Last gear and output shaft of a servo: 3.68 N m at stall, with 184 N from an arm near the tip. It turns 100 degrees each way from the middle, in grease. Z = 0 is the underside of its lower bearing.

- Lower bearing 6 x 10 x 2.5: its bore sits on a fixed spigot, its outer ring turns with the gear.
- Upper bearing, bore 6: Z 8.3 to 10.8. O-ring of 0.6 cord in a 7 mm gland at Z 11.3. Cover hole 6.2, ending at Z 12.1.
- Arm: 25-tooth spline, 5.9 outside, Z 12.1 to 16; M3 screw.
- Driven by a 12-tooth pinion, module 0.5, shift +0.3, centre 11 mm away at +X, Z 1.3 to 5.5; ratio 32:12. Above it a wheel of 14.84 mm turns on the same axis.
- Sensor key 2 x 3.5, Z 2.5 to 4.5.
- Knurled stop pin, 2 mm, at radius 5.6 on the -X side, standing up to Z 7.
- Well radius 8.5. 2,000 a year.

The mesh force is 3.68 / 0.008 = 460 N on small teeth, which calls for a hard case on a tough core: 16MnCr5, turned, broached, hobbed, case-hardened, ground at the seats and nickel-plated.

The 32 teeth are 3.9 mm wide. The lower bearing presses into a 9.99 mm socket in the underside, which saves its height. Above the socket a slot 1.96 mm wide grips the sensor's key. At 100 degrees either way the teeth mesh out to about X -3.3. Those beyond X -3.5 never do, so the wheel stays soft there, and only there, and the stop pin's knurl can bite into its 2 mm hole.

The collar is 6.8 mm across and clears the neighbouring wheel by 0.18 mm. The journal is 5.99 mm, a sliding fit in the upper bearing, and a cone leads the O-ring onto it. A 5.2 mm groove under the spline lets the cutter's stroke end. With the M3 hole inside, it is the shaft's weakest place: about 150 MPa in torsion at stall.

The model, in build123d:

```python
"""Output gear."""

import math
from build123d import *

LEAD_IN, SMALL_LEAD_IN = 0.3, 0.2
M3 = 3
STAGES = [(0.3, 9, 47, 0.45), (0.3, 13, 47, 0.5), (0.4, 9, 36, 0.45), (0.5, 12, 32, 0.3)]
WHEEL_1, WHEEL_2, WHEEL_3, OUTPUT_WHEEL = [(m, z, -x) for m, _, z, x in STAGES]
PRESSURE_ANGLE, BACKLASH = 20, 0.012  # off each gear's teeth; with the play of the axles the output has about 0.6 degrees
TOPPING = 0.08  # off the diameter of the 9-tooth pinions, so that their tips keep a land
SMALL_CHAMFER = 0.1
SPLINE_D, SPLINE_L, TIP_Z = 5.9, 3.9, 41.9  # the 25-tooth servo spline, with straight flanks
SPLINE_TEETH, SPLINE_ROOT_D, SPLINE_GAP_ANGLE, SPLINE_ROOT_LAND = 25, 5.4, 90, 0.1
SPLINE_CHAMFER, HORN_THREAD = 0.3, 5  # M3 for the arm's screw
CHIP_GROOVE_D, CHIP_GROOVE_W = 5.2, 0.4  # where the stroke of the spline's cutter ends, inside the cover's hole
SEAL_CONE_D, SEAL_CONE_L = 5.7, 0.25  # 30 degrees, from under the shaft seal's bore up to the journal
BEARING_BORE, BEARING_D, BEARING_W = 6, 10, 2.5  # MR106: within its static rating up to about 1.6 N m, and beyond it in a stall
BEARING_RELIEF_D, BEARING_RELIEF = 8.4, 0.15
JOURNAL_D, SOCKET_D = BEARING_BORE - 0.01, BEARING_D - 0.01  # inner rings slide on (g6), outer rings are pressed in (N7)
OUTPUT_FLOAT = 0.1  # so that the cover's screws never load the balls
OUTPUT_Z, HUB_D, HUB_H, OUTPUT_WHEEL_T, COLLAR_D, COLLAR_FILLET = 25.9, 11.6, 1.3, 3.9, 6.8, 0.4
KEY_SLOT, KEY_SLOT_R, KEY_SLOT_DEPTH = (1.96, 4.5), 0.8, 2  # tight on the sensor's plastic key
STOP_PIN_D = 2
STOP_PIN_R = 5.6
STOP_PIN_SEAT = 2.2
CEILING_Z = 34.2


def level(z):
    return Plane.XY.offset(z)


def raise_sketch(sketch, z0, z1, mode=Mode.ADD):
    """Adds or cuts a sketch between two heights of the part that is being built."""
    extrude(level(z0) * sketch, amount=z1 - z0, dir=(0, 0, 1), mode=mode)


def cut(sketch, z0, z1):
    raise_sketch(sketch, z0, z1, Mode.SUBTRACT)


def discs(points, d):
    with BuildSketch() as sketch:
        with Locations(*points):
            Circle(d / 2)
    return sketch.sketch


def near(shapes, *points):
    return [min(shapes, key=lambda s: (s.center() - Vector(p)).length) for p in points]


def section(points):
    """A half section in the XZ plane, from (diameter, z) corners."""
    with BuildSketch(Plane.XZ) as sketch:
        with BuildLine():
            Polyline([(d / 2, z) for d, z in points], close=True)
        make_face()
    return sketch.sketch


def countersink(x, y, z, d, size, way):
    """A 45 degree lead-in at the mouth of a hole that goes from z in the direction way (1 or -1)."""
    cone = section([(0, z), (d + 2 * size, z), (d, z + way * size), (0, z + way * size)])
    return Pos(x, y) * Solid.revolve(cone.face(), 360, Axis.Z)


def tip_d(gear):
    module, teeth, shift = gear
    return module * (teeth + 2 + 2 * shift) - (TOPPING if teeth < 10 else 0)


def tooth_gaps(gear):
    """The gaps of an involute gear that has a tooth on +X."""
    module, teeth, shift = gear
    alpha = math.radians(PRESSURE_ANGLE)
    pitch_r = module * teeth / 2
    base_r, root_r, out_r = pitch_r * math.cos(alpha), pitch_r + module * (shift - 1.25), tip_d(gear) / 2 + module / 20
    tooth = module * (math.pi / 2 + 2 * shift * math.tan(alpha)) - BACKLASH

    def flank(r, side):
        roll = math.acos(min(base_r / r, 1))
        half_gap = math.pi / teeth - tooth / (2 * pitch_r) - (math.tan(alpha) - alpha) + (math.tan(roll) - roll)
        return r * math.cos(half_gap), side * r * math.sin(half_gap)

    foot_r = root_r + 0.2 * module
    radii = [foot_r + (out_r - foot_r) * k / 5 for k in range(6)]
    with BuildSketch() as gap:
        with BuildLine():
            for side in (-1, 1):
                Spline([flank(r, side) for r in radii])
            ThreePointArc(flank(foot_r, -1), (root_r, 0), flank(foot_r, 1))
            ThreePointArc(flank(out_r, -1), (out_r + module / 20, 0), flank(out_r, 1))
        make_face()
    with BuildSketch() as gaps:
        with PolarLocations(0, teeth, start_angle=180 / teeth):
            add(gap.sketch)
    return gaps.sketch


OUTPUT_L, WHEEL_TOP, COLLAR_TOP = TIP_Z - OUTPUT_Z, HUB_H + OUTPUT_WHEEL_T, CEILING_Z - OUTPUT_FLOAT - OUTPUT_Z
SPLINE_FOOT, SOCKET_Z = OUTPUT_L - SPLINE_L, BEARING_W + BEARING_RELIEF
JOURNAL_TOP = SPLINE_FOOT - CHIP_GROOVE_W - SEAL_CONE_L


def key_slot():
    with BuildSketch() as sketch:
        RectangleRounded(*KEY_SLOT, KEY_SLOT_R)
    return sketch.sketch


def spline_gap():
    """The corners of the gap on +X, from one flank round to the other; it ends outside the teeth."""
    root, land, out = SPLINE_ROOT_D / 2, SPLINE_ROOT_LAND / 2, SPLINE_D / 2 + 0.05
    mouth = land + (out - root) * math.tan(math.radians(SPLINE_GAP_ANGLE / 2))
    return [(out, mouth), (root, land), (root, -land), (out, -mouth)]


wheel_d, c, mouth = tip_d(OUTPUT_WHEEL), SPLINE_CHAMFER, SMALL_CHAMFER
with BuildPart() as gear:
    revolve(section([
        (0, SOCKET_Z), (BEARING_RELIEF_D, SOCKET_Z), (BEARING_RELIEF_D, BEARING_W), (SOCKET_D, BEARING_W), (SOCKET_D, LEAD_IN),
        (SOCKET_D + 2 * LEAD_IN, 0), (HUB_D, 0), (HUB_D, HUB_H), (wheel_d, HUB_H), (wheel_d, WHEEL_TOP), (COLLAR_D, WHEEL_TOP),
        (COLLAR_D, COLLAR_TOP), (JOURNAL_D, COLLAR_TOP), (JOURNAL_D, JOURNAL_TOP), (SEAL_CONE_D, JOURNAL_TOP + SEAL_CONE_L),
        (CHIP_GROOVE_D, JOURNAL_TOP + SEAL_CONE_L), (CHIP_GROOVE_D, SPLINE_FOOT), (SPLINE_D, SPLINE_FOOT),
        (SPLINE_D, OUTPUT_L - c), (SPLINE_D - 2 * c, OUTPUT_L), (M3 + 2 * mouth, OUTPUT_L), (M3, OUTPUT_L - mouth),
        (M3, OUTPUT_L - HORN_THREAD), (0, OUTPUT_L - HORN_THREAD)]), Axis.Z)
    fillet(gear.edges().filter_by(GeomType.CIRCLE).filter_by_position(Axis.Z, WHEEL_TOP - c, WHEEL_TOP + c).sort_by(SortBy.RADIUS)[0], COLLAR_FILLET)
    cut(tooth_gaps(OUTPUT_WHEEL), HUB_H, WHEEL_TOP)
    with BuildSketch(level(SPLINE_FOOT)):
        with PolarLocations(0, SPLINE_TEETH):
            Polygon(*spline_gap(), align=None)
    extrude(amount=SPLINE_L, mode=Mode.SUBTRACT)
    cut(key_slot(), SOCKET_Z, SOCKET_Z + KEY_SLOT_DEPTH)
    chamfer(near(gear.faces(), (0, 0, SOCKET_Z))[0].inner_wires()[0].edges(), SMALL_LEAD_IN)
    cut(discs([(-STOP_PIN_R, 0)], STOP_PIN_D), WHEEL_TOP - STOP_PIN_SEAT, WHEEL_TOP)
    add(countersink(-STOP_PIN_R, 0, WHEEL_TOP, STOP_PIN_D, SMALL_CHAMFER, -1), mode=Mode.SUBTRACT)

result = gear.part
```
